On a gripper's steering handle, this upright carries two push-button boxes. The handle is a stainless loop; its upper and lower tubes are level, 30 mm across and 750 mm apart between centres. The upright's centre line runs 26 mm behind those centres, on the mast side. Both boxes bear on one flat side of it, each on two M5 screws 120 mm apart. Measured from the lower tube's centre, the screws sit at 122 and 242 mm, and at 482 and 602 mm. Heads must not stand out where a hand slides past. Customers want to shift the boxes in steps of 50 mm or less. A hard press on a button pushes towards the mast with 100 N. The handle is bare metal and often wiped down. Make 20 a year.

A flat bar set on edge to the push suits this load. At 22 mm deep and 5 mm thick, with 100 N at mid-length, it sees 100 × 750/4 = 18.8 N·m. Through a countersunk hole that is about 50 MPa.

It is 304, like the loop, so it can be welded to it and left unpainted. The whole outline is laser-cut.

Each end has a short horn with a 30 mm round cut-out that cups the loop's tube 4 mm deep. That sets the bar's height and its distance behind the tubes, and gives a longer weld than a straight edge touching a round tube. Along the tubes the bar can still slide: before tacking, set the side that takes the boxes 245 mm from the loop's middle.

Seventeen 5.5 mm holes run at 40 mm pitch. The boxes' 120 mm screw spacing is three pitches, so a box can move in 40 mm steps. Only the four working holes are countersunk, on the side away from the boxes. A moved box needs its new holes countersunk too, for ordinary heads would stand out where a hand slides past.

The model, in CadQuery:

```python
"""Box bar. It lies along y, with the mast toward +x and the boxes on z = 0; the lower tube's centre is at x = -26, y = -25."""

import math

import cadquery as cq


def grid(xs, ys):
    return [(x, y) for x in xs for y in ys]


def both(v, middle=0):
    return (middle - v, middle + v)


CLEAR = {4: 4.5, 5: 5.5, 6: 6.6, 8: 9, 10: 11}
SINK = 2.24  # ISO 10642 head, in diameters
LOOP_H = 750
LOOP_D = 30
LOOP_Y = -410
LOOP_Z = 350
BAR_W = 22
BAR_T = 5
BAR_L = 772
BAR_Y, BAR_HOLES = LOOP_Y + LOOP_D / 2 + BAR_W / 2, [17 + 40 * k for k in range(17)]
BAR_SADDLE = 4  # each end of the bar cups the loop's tube this deep, and is welded all round
BOX_ROWS = (152, 512)
BOX_SCREWS = (-55, 65)
BOX_FIXINGS = [z + s for z in BOX_ROWS for s in BOX_SCREWS]

ends, horn = both(LOOP_H / 2, LOOP_Z), BAR_W / 2 + BAR_SADDLE
low, high = both(BAR_L / 2, LOOP_Z)
r = BAR_W / 2
k = r * math.sqrt(0.5)

bar = (
    cq.Workplane("XY")
    .moveTo(-horn, low)
    .lineTo(0, low)
    .threePointArc((k, low + r - k), (r, low + r))
    .lineTo(r, high - r)
    .threePointArc((k, high - r + k), (0, high))
    .lineTo(-horn, high)
    .lineTo(-horn, high - BAR_W)
    .lineTo(-r, high - BAR_W)
    .lineTo(-r, low + BAR_W)
    .lineTo(-horn, low + BAR_W)
    .close()
    .extrude(BAR_T)
    .faces(">Z")
    .workplane(origin=(0, 0, 0))
    .pushPoints(grid([LOOP_Y - BAR_Y], ends))
    .circle(LOOP_D / 2)
    .cutThruAll()
)
bar = (
    bar.faces(">Z")
    .workplane(origin=(0, 0, 0))
    .pushPoints(grid([0], BAR_HOLES))
    .hole(CLEAR[5])
)
bar = (
    bar.faces(">Z")
    .workplane(origin=(0, 0, 0))
    .pushPoints(grid([0], BOX_FIXINGS))
    .cskHole(CLEAR[5], SINK * 5, 90)
)

result = bar
```
